- Hold a 35 mm drive shaft in the rear wall of a robot's wrist housing, fix it along its axis, and close the housing's grease room.
- All distances run rearward from the apex of the shaft's mitre gear.
- Gear: its back face is at 56 mm.
- Shaft: 35 mm up to a 40 mm shoulder at 126 mm; two 35 x 62 x 14 bearings and a 35 x 55 x 8 seal go on it.
- Housing: rear face at 116 mm, bore 96 mm; four M5 threads on a 111 mm circle, 10 deep. Whatever reaches inside must pass this bore.
- Behind the housing, a forearm tube with a 126 mm bore, 24 deep, is to be centred by this piece.
- Gear forces at peak: 450 N tangential, 115 N radial and 115 N rearward, at 38 mm; 1,700 rpm.
- 400 a year.

One piece has to centre three others, so every fit should come from one axis. A turned body does that. I use 6061 hollow bar: loads are small, and the large bore wastes little metal.

The bearings go to the two ends, at 56 to 70 mm and 112 to 126 mm, with centres 56 mm apart. The gear then overhangs the front one by only 25 mm, which loads it with about 460 x 81 / 56 = 670 N at peak. Each outer ring rests on a shoulder that faces outward. Between gear and shaft shoulder the pair thus holds the shaft both ways.

The seal sits behind the front bearing, so grease stays on the gear's side. An O-ring in the 96 mm pilot closes the outside.

The nose is 78 mm across, which leaves 8 mm round the bearing and passes the bore. The flange is 126 mm across and 10 mm thick; its rim carries the tube.

The model, in CadQuery:

```python
"""Shaft carrier."""

import cadquery as cq

LEAD = 0.6
PLAY = 0.04
SLIDE = 0.02
CLEAR = {3: 3.4, 4: 4.5, 5: 5.5, 6: 6.6, 8: 9, 10: 11, 12: 13.5}
CARRIER_SEAL = (35, 55, 8)
BIG_MITRE_BACK = 56  # from the apex
BELT_SPAN = 319
WRIST_REAR = -435  # from the wrist centre
APEX = -BELT_SPAN
CARTRIDGE_PILOT = 96  # of another bearing holder of this wrist
CARRIER_SEAT = APEX - WRIST_REAR  # from the apex
CARRIER_FLANGE = 126
CARRIER_THICK = 10
CARRIER_PCD = 111
CARRIER_BACK = CARRIER_SEAT + CARRIER_THICK
PILOT_SEAL = (92, 2)  # O-ring: bore, cord
CARRIER_SEAL_FLOOR = 80

body = 78 / 2
pilot = (CARTRIDGE_PILOT - PLAY) / 2
flange = (CARRIER_FLANGE - PLAY) / 2
bearing = (62 + SLIDE) / 2
seal = CARRIER_SEAL[1] / 2
lip = 51 / 2
middle = 55 / 2

# The half section (r, z), with a lead-in on each outer corner
outside = [
    (body - LEAD, BIG_MITRE_BACK),
    (body, BIG_MITRE_BACK + LEAD),
    (body, CARRIER_SEAT - 15),
    (pilot - LEAD, CARRIER_SEAT - 15),
    (pilot, CARRIER_SEAT - 15 + LEAD),
    (pilot, CARRIER_SEAT),
    (flange - LEAD, CARRIER_SEAT),
    (flange, CARRIER_SEAT + LEAD),
    (flange, CARRIER_BACK - LEAD),
    (flange - LEAD, CARRIER_BACK),
]
inside = [
    (bearing + LEAD, BIG_MITRE_BACK),
    (bearing, BIG_MITRE_BACK + LEAD),
    (bearing, BIG_MITRE_BACK + 14),
    (seal + LEAD, BIG_MITRE_BACK + 14),
    (seal, BIG_MITRE_BACK + 14 + LEAD),
    (seal, CARRIER_SEAL_FLOOR),
    (lip + LEAD, CARRIER_SEAL_FLOOR),
    (lip, CARRIER_SEAL_FLOOR + LEAD),
    (lip, CARRIER_SEAL_FLOOR + 4 - LEAD),
    (lip + LEAD, CARRIER_SEAL_FLOOR + 4),
    (middle, CARRIER_SEAL_FLOOR + 4),
    (middle, CARRIER_BACK - 14 - LEAD),
    (middle + LEAD, CARRIER_BACK - 14),
    (bearing, CARRIER_BACK - 14),
    (bearing, CARRIER_BACK - LEAD),
    (bearing + LEAD, CARRIER_BACK),
]
piece = cq.Workplane("XZ").polyline(outside + inside[::-1]).close().revolve(360, (0, 0), (0, 1))

# The groove round the pilot for an O-ring, a quarter shallower than the cord
bore, cord = PILOT_SEAL
floor = bore + cord / 2
groove = (
    cq.Workplane("XY", origin=(0, 0, CARRIER_SEAT - 7))
    .circle(floor / 2 + 4)
    .circle(floor / 2)
    .extrude(cord * 0.675, both=True)
)
piece = piece.cut(groove)

bolts = (
    cq.Workplane("XY", origin=(0, 0, CARRIER_SEAT - 3))
    .polarArray(CARRIER_PCD / 2, 0, 360, 4)
    .circle(CLEAR[5] / 2)
    .extrude(CARRIER_THICK + 6)
)
result = piece.cut(bolts)
```
